Inside the palm of a prosthetic hand, one part ties four finger drives to the wrist. Datum: the wrist's bending axis; x to the fingers, y to the thumb, z to the back.

- Knuckle axes at (74, 33.3, -6), (80, 12, -6), (72.5, -8.3, -7.5), (67, -27.5, -9), fanned 8, -1, -7, -16 degrees.
- Each drive has a flat foot, 12.4 mm wide, 0.5 below its axis, 8.6 to 16.5 behind it, with M2 threads 12.2 behind at ±3. Its 10 mm motor lies 11 above the axis and ends 49.2 behind.
- Wrist platform: top at z -5.5, x 17 to 34.4; M2.5 screws at x 21 and 30, y -3 and 15.
- Another drive crosses underneath, x 34.8 to 47.2: its gear housing, from y 12 toward the thumb, up to z -2.1, and its motor, on the little finger's side of that, up to z -3.5.
- Circuit board: underside at z 11; M2 screws at (30.2, 4.9), (50.8, -13.5), (50.9, 20.6).
- Covers of palm and back: two M2 screws join them through this part, at (60.5, 2.8) and (56.4, -14.7); the back cover's bosses stand on it at z 3.
- Loads: 4.4 N m at a knuckle, 14 N m in all.
- 150 a year.

The hard place is the bridge over the crossing drive. A floor there would have to pass between that drive and the finger motors, where there is next to no height. So I leave the floor out and let three ribs between the motors carry the load.

The ribs rise from z -1.9 to 8, and at their narrowest there they are about 13 mm thick together. If they share 14 N m evenly, the stress is 14,000 / (13 x 9.9² / 6) = 66 MPa. In 7075 aluminium that leaves plenty.

At the rear a 2.3 mm floor lies on the wrist platform, with the screw heads just clear of the motors. In front, each drive has its own flat seat, 3.5 mm thick, deep enough for countersunk M2 screws from the palm's side. Three posts lift the board to z 11.

It is milled from solid. All pockets have flat floors and open upward or downward, so cutters reach them from two sides, even though the fingers fan out.

CAD program (CadQuery, mm):

```python
"""Chassis."""

import math
import cadquery as cq

KNUCKLES = {"index": (74, 33.3, -6, 8), "middle": (80, 12, -6, -1), "ring": (72.5, -8.3, -7.5, -7), "little": (67, -27.5, -9, -16)}  # x, y, z, fan
FINGERS = list(KNUCKLES)
SWING_AXIS = (26, -19.5)  # y, z
SWING_DRIVE_X = 41
SHELL_SCREWS = [(60.5, 2.8, "ring"), (56.4, -14.7, "little")]  # x, y, the finger whose seat it shares
MODULE = 0.6
TEETH = 24
SHIFT = 0.5
WORM_D = 7
CENTRES = (MODULE * TEETH + WORM_D) / 2 + SHIFT * MODULE
HOUSING_HALF = 6.2
HOUSING_FOOT = -0.5
HEEL_END = (-16.5, 1.2)
FOOT_SCREWS = [(-12.2, -3), (-12.2, 3)]
CHASSIS_REAR, CHASSIS_UNDER, CHASSIS_FLOOR, SEAT_THICK, SEAT_FRONT, SEAT_REAR = 17, -5.5, -3.2, 3.5, -8.8, -18.3
RIB_REAR, RIB_TOP, RIB_STEP, RIB_LOW, LANE_HALF, SEAT_CORNER, NOTCH_CORNER = 25, 8, 53.6, 3, 5.4, 2.1, 2.6
CHASSIS_SCREWS = [(21, -3), (30, -3), (21, 15), (30, 15)]
BOARD_Z = 11
POST_D = 4.2
POST_THREAD = 4.8
BOARD_SCREWS = [(30.2, 4.9), (50.8, -13.5), (50.9, 20.6)]
NECK_HALF = 13
SHELF_END = 34.4
PITCH = {1.6: 0.35, 2: 0.4, 2.5: 0.45, 3: 0.5}
CLEAR = {2: 2.4, 2.5: 2.9, 3: 3.1}
SINK_D = 4.5  # for ISO 10642 M2


def outline(points):
    """A polygon. A third number rounds that corner."""
    corners = [p[:2] for p in points]
    sketch = cq.Sketch().polygon([*corners, corners[0]])
    for p in points:
        if len(p) > 2:
            sketch = sketch.vertices(cq.selectors.NearestToPointSelector((p[0], p[1], 0))).fillet(p[2]).reset()
    return sketch


def oblong(frame, z, height, u0, u1, v0, v1, r=0):
    """A block on the height z of the frame, its upright edges rounded by r."""
    block = frame.transformed(offset=((u0 + u1) / 2, (v0 + v1) / 2, z)).rect(u1 - u0, v1 - v0).extrude(height)
    return block.edges("|Z").fillet(r) if r else block


def tapped(d, deep):
    """A blind tapped hole into -z of the origin."""
    core, drilled = (d - PITCH[d]) / 2, deep + 2 * PITCH[d]
    section = [(0, 0), (d / 2, 0), (d / 2, -deep), (core, -deep), (core, -drilled), (0, -drilled - core * math.tan(math.radians(20)))]
    return cq.Workplane("XZ").polyline(section).close().revolve(360, (0, 0, 0), (0, 1, 0))


def knuckle(finger):
    x, y, z, fan = KNUCKLES[finger]
    return cq.Workplane("XY", origin=(x, y, z)).transformed(rotate=(0, 0, fan))


def beside(finger, x, y):
    """A point of the plan, given in a finger's frame."""
    return knuckle(finger).plane.toWorldCoords((x, y)).toTuple()[:2]


def seat_under(finger):
    return KNUCKLES[finger][2] + HOUSING_FOOT - SEAT_THICK


def chassis_plan():
    edge = HOUSING_HALF - 0.3
    plan = [(CHASSIS_REAR, 1 - NECK_HALF), (*beside("little", -42, -1), 3), (*beside("little", -21, -3), 3), beside("little", HEEL_END[0], -edge)]
    fingers = FINGERS[::-1]
    for finger, neighbour in zip(fingers, [*fingers[1:], None]):
        plan += [beside(finger, SEAT_FRONT, -edge), beside(finger, SEAT_FRONT, edge)]
        if neighbour:  # the web between two seats ends a little behind the shorter one
            (x, _, _), (_, longer, side) = sorted((beside(f, SEAT_FRONT, side * edge)[0], f, side) for f, side in ((finger, 1), (neighbour, -1)))
            plan.append((*beside(longer, x - 0.5 - KNUCKLES[longer][0], side * edge), NOTCH_CORNER))
    return [*plan, beside("index", HEEL_END[0], edge), (*beside("index", -25, 1.5), 3), (*beside("index", -40, -3), 3), (CHASSIS_REAR, 22.5)]


def chassis_top_cuts():
    """Flat pockets, each open upward from its floor: the steps of the ribs, then each motor's lane and each gear housing's seat."""
    base = cq.Workplane("XY")
    cuts = [oblong(base, RIB_LOW, 20, RIB_STEP, 80, -40, 45), oblong(base, CHASSIS_FLOOR, 20, 10, RIB_REAR, -25, 30)]
    for finger, (x, _, z, _) in KNUCKLES.items():
        frame = knuckle(finger)
        lane = {"index": (-LANE_HALF, 15), "little": (-15, LANE_HALF)}.get(finger, (-LANE_HALF, LANE_HALF))
        seat = [v + math.copysign(HOUSING_HALF + 0.05 - LANE_HALF, v) for v in lane]
        cuts += [oblong(frame, CHASSIS_FLOOR - z, 20, RIB_REAR - 8 - x, -2, *lane), oblong(frame, HOUSING_FOOT, 20, SEAT_REAR, -2, *seat, SEAT_CORNER)]
    return cuts


def chassis_under_cuts():
    """The underside steps up with the seats, lies flat on the platform, and bridges the swing drive."""
    base = cq.Workplane("XY")
    beam = SWING_DRIVE_X + HOUSING_HALF + 0.6
    steps = [oblong(knuckle(ulnar), seat_under(finger) - KNUCKLES[ulnar][2], -20, -45, 15, 11.8, 75) for finger, ulnar in (("ring", "little"), ("middle", "ring"))]
    return [*steps, oblong(base, CHASSIS_UNDER, -20, 10, beam, -40, 45), oblong(base, SWING_AXIS[1] + CENTRES + 6.6, -20, SHELF_END, beam, -40, 45)]


bottom = seat_under("little")
chassis = cq.Workplane("XY", origin=(0, 0, bottom)).placeSketch(outline(chassis_plan())).extrude(RIB_TOP - bottom)
for cut in chassis_top_cuts() + chassis_under_cuts():
    chassis = chassis.cut(cut)

posts = cq.Workplane("XY", origin=(0, 0, RIB_TOP)).pushPoints(BOARD_SCREWS).circle(POST_D / 2).extrude(BOARD_Z - RIB_TOP)
chassis = chassis.union(posts)
for x, y in BOARD_SCREWS:
    chassis = chassis.cut(tapped(2, POST_THREAD).translate((x, y, BOARD_Z)))

# countersunk from below
for finger in FINGERS:
    under = knuckle(finger).transformed(rotate=(180, 0, 0), offset=(0, 0, HOUSING_FOOT - SEAT_THICK))
    chassis = chassis.copyWorkplane(under).pushPoints(FOOT_SCREWS).cskHole(CLEAR[2], SINK_D, 90, SEAT_THICK)

top = cq.Workplane("XY", origin=(0, 0, BOARD_Z))
chassis = chassis.copyWorkplane(top).pushPoints(CHASSIS_SCREWS).hole(CLEAR[2.5])
chassis = chassis.copyWorkplane(top).pushPoints([p[:2] for p in SHELL_SCREWS]).hole(CLEAR[2])

result = chassis
```
